Holds an upright rod that pushes vials off a rising needle. The user sets the rod's height by hand.

- Datum: rod axis; z = 0 on the top face of the plate that it stands on.
- Rod: 5 mm, stainless, passes through the plate and rises to z 30.5.
- Plate: two M3 threads at (±9.6, 0).
- A needle fitting, 8 mm across, passes this part at (5, -8.7) when the needle is changed, and needs 0.5 mm of air all round. In use only its 3 mm hose moves up and down there.
- Load: up to 30 N upward along the rod.
- Setting must work without tools, from above the plate on the side away from the needle.
- Free space above the plate; indoor laboratory.
- 250 a year.

The rod needs a guide long enough to stand straight, and a clamp that fingers can work. I turn a collar from 6061-T6 bar: a 13 mm body, 20 mm high, on a 26 mm flange that takes the two M3 screws. The bore is 5.1 mm with a lead-in at the top.

A thumbscrew, M3, enters at 16 mm height and points away from the needle, so the knob is free to turn. At 0.1 N m it presses with about 0.1 / (0.2 × 0.003) = 167 N. Friction of 0.15 on both sides of the rod then holds 50 N, against the 30 N needed.

The needle fitting passes 10 mm from the rod, too close for a full flange and body. On its axis I plunge a 9 mm end mill through the whole height, since a drill would wander where it cuts only 1 mm into the body. This leaves a notch in the collar's side and still 2.9 mm of wall to the rod's bore. The part is anodised black.

The model, in FreeCAD:

```python
"""Stripper collar."""

import FreeCAD as App
import Part
from FreeCAD import Vector
from math import cos, radians, sin


def polar(radius, angle, z=0):
    return Vector(radius * cos(radians(angle)), radius * sin(radians(angle)), z)


def ring_of(radius, count, first=0, z=0):
    return [polar(radius, first + k * 360 / count, z) for k in range(count)]


UP = Vector(0, 0, 1)
DOWN = Vector(0, 0, -1)
CLEAR = {3: 3.4, 4: 4.5, 5: 5.5}
LEAD_IN = 0.5
FITTING_D = 8
STRIPPER_AT = polar(10, 120)
STRIPPER_D = 5
COLLAR_D, COLLAR_H, COLLAR_FLANGE, COLLAR_SCREWS, THUMB_ANGLE, THUMB_Z = 13, 20, (26, 2), ring_of(9.6, 2), 127, 16
FLANGE_CHAMFER = 0.3


def drill(shape, places, way, d, depth):
    """Holes from places on a face that looks that way."""
    for p in places:
        shape = shape.cut(Part.makeCylinder(d / 2, depth, p, way * -1))
    return shape


def countersink(shape, places, way, d, hole):
    for p in places:
        shape = shape.cut(Part.makeCone(d / 2, hole / 2, (d - hole) / 2, p, way * -1))
    return shape


def seat(shape, places, way, d, depth):
    """Fitting bores with a lead-in."""
    shape = drill(shape, places, way, d, depth)
    return countersink(shape, places, way, d + 2 * LEAD_IN, d)


FITTING_HOLE = FITTING_D + 1

flange_r, flange_t = COLLAR_FLANGE[0] / 2, COLLAR_FLANGE[1]
profile = Part.makePolygon([
    Vector(0, 0, 0),
    Vector(flange_r, 0, 0),
    Vector(flange_r, 0, flange_t - FLANGE_CHAMFER),
    Vector(flange_r - FLANGE_CHAMFER, 0, flange_t),
    Vector(COLLAR_D / 2, 0, flange_t),
    Vector(COLLAR_D / 2, 0, COLLAR_H - LEAD_IN),
    Vector(COLLAR_D / 2 - LEAD_IN, 0, COLLAR_H),
    Vector(0, 0, COLLAR_H),
    Vector(0, 0, 0),
])
collar = Part.Face(profile).revolve(Vector(0, 0, 0), Vector(0, 0, 1), 360)
collar = seat(collar, [Vector(0, 0, COLLAR_H)], UP, STRIPPER_D + 0.1, COLLAR_H)
collar = drill(collar, COLLAR_SCREWS, DOWN, CLEAR[3], flange_t)
collar = drill(collar, [STRIPPER_AT * -1], DOWN, FITTING_HOLE, COLLAR_H)
# the thumb screw's hole runs from outside the collar to its axis
collar = drill(collar, [polar(COLLAR_D, THUMB_ANGLE, THUMB_Z)], polar(1, THUMB_ANGLE), 3, COLLAR_D)

result = collar.removeSplitter()
Part.show(result)
```
